At each end of an air cylinder's stroke, a plug on the piston has to enter a lip seal and shut the main air way, so that the last 15 mm or more are cushioned. Measured from the piston's face at the end of the stroke, the seal's lip lies 2.8 mm away and is 25.3 mm across when free. The bore behind it is 28 mm wide and ends at 23.5 mm in front, and at 39 mm in the rear, where it also takes the piston's nut. The plug sits on a 13.97 mm rod tail, and the one in front passes 1,964 N of thrust from the piston to a rod shoulder 19.3 mm across. There is one on each side of the piston, so 3,000 a year.

A 26 mm outside stretches the lip by 0.7 mm, which seals, and leaves 1 mm all round in the bore. The length is 22 mm, 1.5 mm short of the front bore's end. The last 3 mm taper to 23.5 mm, smaller than the free lip, so the nose enters without catching it. The lip touches about 2.2 mm up this taper, so the cushion acts over 22 - 2.2 - 2.8 = 17 mm.

The thrust crosses from the 15 mm bore mouth to the 19.3 mm shoulder: 117 mm², or 17 MPa on top of the clamping. 6061 carries the thrust easily and adds little moving mass.

Nose, sealing face and bore are turned together from bar, so the sleeve runs true in the seal. A thin anodised layer protects the face that rubs. The same sleeve, turned round, serves the other side.

The part in FreeCAD (millimetres):

```python
"""Cushion sleeve."""

import FreeCAD as App
import Part
from FreeCAD import Vector

EDGE, LEAD = 0.3, 0.5                   # broken edge, lead-in
M14_FINE = (14, 1.5, 12.5)
SLEEVE_D, SLEEVE_L, SLEEVE_NOSE, SLEEVE_TAPER = 26, 22, 23.5, 3
TAIL_D = M14_FINE[0]


def half_section(contour):
    """The closed contour as a face, ready to revolve about Z."""
    points = [Vector(d / 2, 0, z) for d, z in contour]
    return Part.Face(Part.makePolygon(points + points[:1]))


def plain_round(d, length, chamfer_size):
    """A cylinder's contour with both ends chamfered; a negative chamfer opens a bore's mouths."""
    return [(d - 2 * chamfer_size, 0), (d, abs(chamfer_size)), (d, length - abs(chamfer_size)), (d - 2 * chamfer_size, length)]


SLEEVE_OUTSIDE = [(SLEEVE_D - 2 * EDGE, 0), (SLEEVE_D, EDGE), (SLEEVE_D, SLEEVE_L - SLEEVE_TAPER), (SLEEVE_NOSE, SLEEVE_L)]
SLEEVE_INSIDE = plain_round(TAIL_D, SLEEVE_L, -LEAD)

sleeve = half_section(SLEEVE_OUTSIDE + SLEEVE_INSIDE[::-1]).revolve(Vector(0, 0, 0), Vector(0, 0, 1), 360)

result = sleeve
Part.show(result)
```
